- The left side arm of an eyeglasses frame: it runs from the hinge over the ear and grips the head lightly.
- Datum: the hinge axis, at mid-height of the joint.
- End piece: a butt face in the plane of the axis, 11 mm high, from 2.5 to 6 mm outboard. It is the open stop.
- Core, bought straight: wire 1.4 mm thick and 137 mm long. It begins as a blade 30 × 4 × 1 mm, with barbs that offer 12.8 mm² against pull-out. A hinge half 5 mm high is welded on, inclined so that the blade falls by 6° toward the ear, and must emerge at the inner face.
- Ear: its top is 99 mm back and about 14 mm down. The tip's middle is 130 mm back, 34 mm down and 11 mm inboard.
- Load: 1.1 N outward at the tip, which pulls the core toward the hinge with 34 N.
- An optician must be able to re-bend it warm. Skin and sweat; polished tortoiseshell.
- 2,000 a year, without moulds.

Acetate strip gives the pattern and can be bent warm, while the wire keeps the bend. The core is straight, so the temple is milled flat and straight, takes the core lengthwise while hot, and is bent over a form afterwards. The softened acetate closes round the barbs, which then bear the 34 N at 2.7 MPa.

The temple is 3.5 mm thick at the joint, to match the end piece, and thins to 3 mm, which leaves about 0.8 mm over the wire on each side. It swells to about 3.5 mm at the tip. In height it falls from 11 mm to 5 mm before the ear, then widens to a round 8 mm tip. At the slim part 1.1 N gives about 11.5 MPa even if the wire carried nothing, against a strength near 30.

The ear bend is generous: 35 mm radius on the centre line seen from the side, and 55 mm on the outer face seen from above. Long edges are rounded by 1.5 mm outside and 0.8 mm on the skin side.

CAD program (CadQuery, mm):

```python
"""Temple left.

Origin on the hinge axis at mid-height of the joint, +x outboard, +y toward the tip, +z up.
It is drawn as worn; the last line turns it by TILT about x, so that its front part lies level and the hinge axis leans.
"""

from math import asin, atan2, cos, degrees, pi, radians, sin, tan
import cadquery as cq

HALF = 145 / 2
END_T = 3.5
OUTER_R = 1.5
EDGE_R = 0.8
HEIGHT, END_H = 44, 11
PIVOT_OFF = 2.5
TEMPLE_LEAF = 5.8
LEAF_END_R = 1.5
HINGE_H = 5
TEMPLE_T, TIP_T = 3, 3.6  # it thins from END_T along the first straight, and swells again behind the ear
EAR_Y, TIP_Y = 99, 130
FLANK = [(PIVOT_OFF + END_T, 0, 0), (8.4, 55, 330), (4.5, EAR_Y, 55), (-13, 140, 0)]
TILT = 6  # slope of the temples against the front
NECK_Y, NECK_H, NECK_R, EAR_R, TIP_H = 65, 5, 400, 35, 8  # the temple from the side
CORE_D, CORE_POINT = 1.4, 0.4
CORE_START, CORE_SHORT = 0.5, 7  # how far it stays from the joint face, and from the tip
BLADE_L, BLADE_H, BLADE_T, BLADE_TAPER = 30, 4, 1, 5
BARBS, BARB, BARB_PITCH, BARB_FROM = 8, 0.2, 2, 8  # on both faces; their square backs take the pull of the open stop
PIVOT_Z = HEIGHT - END_H / 2
SPLAY = degrees(atan2(FLANK[1][0] - FLANK[0][0], FLANK[1][1]))
BLADE_X = (PIVOT_OFF + END_T) * cos(radians(SPLAY)) - (TEMPLE_T + BLADE_T) / 2  # the face of the blade that carries the hinge half


def rounded(corners):
    """Straights between the corners, and at each an arc of its radius."""
    points = [cq.Vector(*c[:-1]) for c in corners]
    edges, start = [], points[0]
    for before, corner, after, (*_, radius) in zip(points, points[1:], points[2:], corners[1:]):
        back, onward = (before - corner).normalized(), (after - corner).normalized()
        half = back.getAngle(onward) / 2
        first, last = (corner + leg * (radius / tan(half)) for leg in (back, onward))
        middle = corner + (back + onward).normalized() * (radius / sin(half) - radius)
        edges += [cq.Edge.makeLine(start, first), cq.Edge.makeThreePointArc(first, middle, last)]
        start = last
    return [*edges, cq.Edge.makeLine(start, points[-1])]


def slope(y):
    return cq.Vector(0, y, -y * tan(radians(TILT)))


TIP = cq.Vector(0, TIP_Y, TIP_H / 2 - PIVOT_Z)


def temple_outline():
    """The temple from the side: it narrows to the ear, drops, and widens to a round tip that stands on the floor."""
    drop = atan2(slope(EAR_Y).z - TIP.z, TIP_Y - EAR_Y)
    knee = cq.Vector(0, tan((drop + radians(TILT)) / 2), 1) * (NECK_H / 2)
    runs = []
    for way in (1, -1):
        ear = slope(EAR_Y) + knee * way
        reach = TIP - ear
        turn = atan2(reach.z, reach.y) + way * (pi / 2 + asin(TIP_H / 2 / reach.Length))
        touch = TIP + cq.Vector(0, cos(turn), sin(turn)) * (TIP_H / 2)
        corners = [cq.Vector(0, 0, way * END_H / 2), slope(NECK_Y) + cq.Vector(0, 0, way * NECK_H / 2), ear, touch]
        runs.append([(*c.toTuple(), r) for c, r in zip(corners, (0, NECK_R, EAR_R + way * NECK_H / 2, 0))])
    top, under = rounded(runs[0]), rounded(runs[1][::-1])
    tip = cq.Edge.makeTangentArc(top[-1].endPoint(), top[-1].tangentAt(1), under[0].startPoint())
    joint = cq.Edge.makeLine(under[-1].endPoint(), top[0].startPoint())
    return cq.Wire.assembleEdges([*top, tip, *under, joint])


def inward(depth):
    """The corners of the temple's outer face, moved in by depth."""
    points = [cq.Vector(x, y) for x, y, _ in FLANK]
    along = [(b - a).normalized() for a, b in zip(points, points[1:])]
    normals = [cq.Vector(-d.y, d.x) for d in along]
    moved = [p + (a + b) * (depth / (1 + a.dot(b))) for p, a, b in zip(points, normals[:1] + normals, normals + normals[-1:])]
    return [(p.x, p.y, r - depth) for p, (*_, r) in zip(moved, FLANK)]


def temple_plan():
    outer = rounded(FLANK)
    inner = rounded([(PIVOT_OFF, 0, 0), *inward(TEMPLE_T)[1:-1], inward(TIP_T)[-1]][::-1])
    end = cq.Edge.makeLine(outer[-1].endPoint(), inner[0].startPoint())
    joint = cq.Edge.makeLine(inner[-1].endPoint(), outer[0].startPoint())
    return cq.Wire.assembleEdges([*outer, end, *inner, joint])


def temple_body(plan, elevation):
    """A temple without core and hinge, from its shapes from above and from the side."""
    side = cq.Workplane("YZ").add(elevation).toPending().extrude(-2 * HALF).translate((HALF, 0, 0))
    body = (
        cq.Workplane("XY").add(plan).toPending().extrude(2 * HEIGHT)
        .translate((0, 0, -HEIGHT))
        .intersect(side)
    )
    for way, radius in ((1, OUTER_R), (-1, EDGE_R)):
        body = (
            body.faces()
            .filter(lambda f: way * f.normalAt().x > 0.8 and abs(f.normalAt().z) < 1e-6)
            .edges("not |Z")
            .fillet(radius)
        )
    return body


def core_corners():
    """The centre line of the core, as corners (x, y, z, radius)."""
    plan = inward(TEMPLE_T / 2)
    start, bend, ear, far = (cq.Vector(x, 0, 0) + slope(y) for x, y, _ in plan)
    tip = cq.Vector(ear.x + (far.x - ear.x) * (TIP_Y - ear.y) / (far.y - ear.y), TIP_Y, TIP.z)
    start = start + (bend - start).normalized() * CORE_START
    tip = tip - (tip - ear).normalized() * (CORE_SHORT - TIP_H / 2)
    return [(*start.toTuple(), 0), (*bend.toTuple(), plan[1][2]), (*ear.toTuple(), EAR_R), (*tip.toTuple(), 0)]


def core_plane(along):
    """A section through the straight end of the core."""
    start, bend = (cq.Vector(*c[:3]) for c in core_corners()[:2])
    direction = (bend - start).normalized()
    return cq.Plane(start + direction * along, direction.cross(cq.Vector(0, 0, 1)), direction)


def make_core():
    """The core as it lies in the bent temple."""
    neck = BLADE_L - BLADE_TAPER
    barbs = [(BLADE_T / 2 + out, BARB_FROM + k * BARB_PITCH) for k in range(BARBS) for out in (0, BARB)]
    # the blade lies open at the joint face, where it went in
    flank = [(BLADE_T / 2, -1), *barbs, (BLADE_T / 2, BARB_FROM + BARBS * BARB_PITCH), (BLADE_T / 2, BLADE_L)]
    edge = [(BLADE_H / 2, -1), (BLADE_H / 2, neck), (CORE_D / 4, BLADE_L)]
    blade, sides = (
        cq.Workplane(plane)
        .workplane(offset=-BLADE_H)
        .polyline([*corners, *[(-u, v) for u, v in corners[::-1]]])
        .close()
        .extrude(2 * BLADE_H)
        for plane, corners in (("XZ", flank), ("YZ", edge))
    )
    blade = blade.intersect(sides).val().moved(cq.Location(core_plane(0)))

    section = core_plane(neck)
    line = cq.Wire.assembleEdges(rounded([(*section.origin.toTuple(), 0), *core_corners()[1:]]))
    rod = cq.Workplane(section).circle(CORE_D / 2).sweep(line).faces(">Y").edges().chamfer(CORE_POINT)
    return rod.union(cq.Workplane(obj=blade))


# the round-ended seat of the hinge leaf, open at the joint face
hinge_seat = (
    cq.Workplane("XY")
    .box(BLADE_X, TEMPLE_LEAF + 1, HINGE_H, centered=(False, False, True))
    .edges("|X and >Y")
    .fillet(LEAF_END_R)
    .translate((0, -1, 0))
    .rotate((0, 0, 0), (0, 0, 1), -SPLAY)
)

temple = temple_body(temple_plan(), temple_outline()).cut(make_core()).cut(hinge_seat)

result = temple.rotate((0, 0, 0), (1, 0, 0), TILT)
```
